Steel channels clamp the yokes of a transformer core from both sides. Something must keep each channel electrically apart from the core sheets, because the core is earthed at one chosen point only.

1. The channel's flat web is 127 mm high and 1270 mm long.
2. Facing it are the yoke's outer packet, 80 mm high and 890 mm long, and an insulating end block at each end, from 510 to 610 mm. The blocks are 4 mm shorter than the core's stack, so that the core takes the pressure.
3. Four M16 rods pass through at 560 mm either side of the centre and 28 mm above and below the middle. Each pulls with about 6 kN.
4. The voltage across the part is below 12 V.
5. It lives in hot transformer oil and must not shed particles or hold air.
6. 1200 a year.

Less than 12 V asks little of the insulation; steady pressure in hot oil matters more. Four rods press with about 25 kN on 80 x 890 mm of core, which is only 0.35 MPa. Pressboard carries that, soaks up oil and suits the temperature, and 3 mm of it is ample.

The sheet is 1220 mm long, so it reaches the outer edges of both end blocks. Its 127 mm height covers the web, so no edge of the channel can touch a sheet. The four holes are 16.5 mm, close round the rods, which hold the liner in place while the yoke is clamped.

A plain outline with four holes is cut in one stroke by a steel-rule die, which pays at 1200 a year.

The model, in build123d:

```python
"""Clamp liner."""

from build123d import *

STEPS = ((210, 46), (195, 90), (180, 116), (160, 142), (135, 166), (110, 184), (80, 198))  # strip's width, stack over it
STRIP = STEPS[0][0]
LIMB_PITCH = 405
LINER_T, LINER_HOLE = 3, 16.5
CLAMP_H = 127
END_BLOCK_W = 100
YOKE_ROD_UP = 28
YOKE_ROD_Y = LIMB_PITCH + STRIP / 2 + END_BLOCK_W / 2

with BuildPart() as liner:
    with BuildSketch():
        Rectangle(2 * YOKE_ROD_Y + END_BLOCK_W, CLAMP_H)
        with GridLocations(2 * YOKE_ROD_Y, 2 * YOKE_ROD_UP, 2, 2):
            Circle(LINER_HOLE / 2, mode=Mode.SUBTRACT)
    extrude(amount=LINER_T)

result = liner.part
```
